Join a lift motor's pod to the end of a drone's boom. All distances run along the boom from the motor's upright axis.

- Pod: a flat face at 36 mm, with a 22 mm bore going 14 mm in. An upright M3 screw in the pod, at 29 mm, can reach into this bore from above.
- Boom: carbon tube, 30 mm outside and 28 inside, ending at 55 mm. It has a 3.1 mm hole in its top at 95 mm, for a 3 mm dowel.
- Two 5.5 mm power leads and a 2.5 mm signal lead run through.
- Load: 130 N of thrust along the motor's axis, and 4.2 N m of motor torque about it.
- The motor must stand upright to the boom, and stay so.
- Outdoors, in rain.
- 160 a year.

All the seats are round and share one axis, so this is a turned part, in 6061 aluminium. It is anodised all over, because bare aluminium corrodes against carbon in the rain, and that would lift the glue.

A spigot of 21.95 mm enters the pod's 22 mm bore, and a shoulder meets the flat face. There thrust bends it with 130 x 36 = 4.7 N m and motor torque crosswise with 4.2, together 6.3. Its section modulus is 455 mm³, so the stress is 14 MPa. The 19 mm bore passes all three leads side by side.

The boom's end is 30.1 mm in the bore and 55 mm long, which gives a long glued joint and keeps the tube in line. The wall round it is 1.2 mm. A collar of 34 mm, 5 mm wide, thickens the open end.

Two cross holes set the angle: 3.2 mm through the spigot's top for the pod's screw, and 3.1 mm at 95 mm for the dowel. Glue alone would leave the motor's tilt to the assembler's eye.

The edges at both seats are broken, so that they don't scrape off the adhesive.

The part in build123d (millimetres):

```python
"""Pod sleeve. Along z from the motor's axis, with y up."""

from build123d import *

SLEEVE_D = 32
SLEEVE_WALL = 1.5
SLEEVE_BORE = 30.1
POD_KEY_X = 95
KEY = (3, 6)
POD_FLAT = 36
POD_SPIGOT_D, POD_SPIGOT_L, POD_SPIGOT_BORE, POD_SLEEVE_END, POD_SEAT = 22, 14, 19, 110, 55
POD_SLEEVE_D, POD_COLLAR = 32.5, (34, 5)
POD_SCREWS = [(29, 0), (-17, 30), (-17, -30)]


def rod(start, end, d):
    way = Vector(end) - Vector(start)
    return Solid.make_cylinder(d / 2, way.length, Plane(start, z_dir=way))


def turned(*points):
    """A body of revolution about z, from its (radius, z) outline."""
    with BuildPart() as body:
        with BuildSketch(Plane.XZ):
            Polygon(*points, align=None)
        revolve(axis=Axis.Z)
    return body.part


start, spigot, seat, outside = POD_FLAT - POD_SPIGOT_L, POD_SPIGOT_D / 2 - 0.025, SLEEVE_BORE / 2, POD_SLEEVE_D / 2
collar, step, core = POD_COLLAR[0] / 2, POD_SLEEVE_END - POD_COLLAR[1], SLEEVE_D / 2 - SLEEVE_WALL
with BuildPart() as sleeve:
    add(turned((POD_SPIGOT_BORE / 2, start), (spigot - 0.5, start), (spigot, start + 0.5), (spigot, POD_FLAT), (outside, POD_FLAT), (outside, step - 1), (collar, step), (collar, POD_SLEEVE_END - 0.5), (collar - 0.5, POD_SLEEVE_END),
               (seat + 0.5, POD_SLEEVE_END), (seat, POD_SLEEVE_END - 0.5), (seat, POD_SEAT), (core, POD_SEAT), (core, POD_FLAT + 3), (POD_SPIGOT_BORE / 2 + 0.5, POD_FLAT + 3), (POD_SPIGOT_BORE / 2, POD_FLAT + 2.5)))
    add(rod((0, 0, POD_SCREWS[0][0]), (0, outside, POD_SCREWS[0][0]), 3.2), mode=Mode.SUBTRACT)  # the pod's upright screw pins it
    add(rod((0, 0, POD_KEY_X), (0, collar, POD_KEY_X), KEY[0] + 0.1), mode=Mode.SUBTRACT)

result = sleeve.part
```
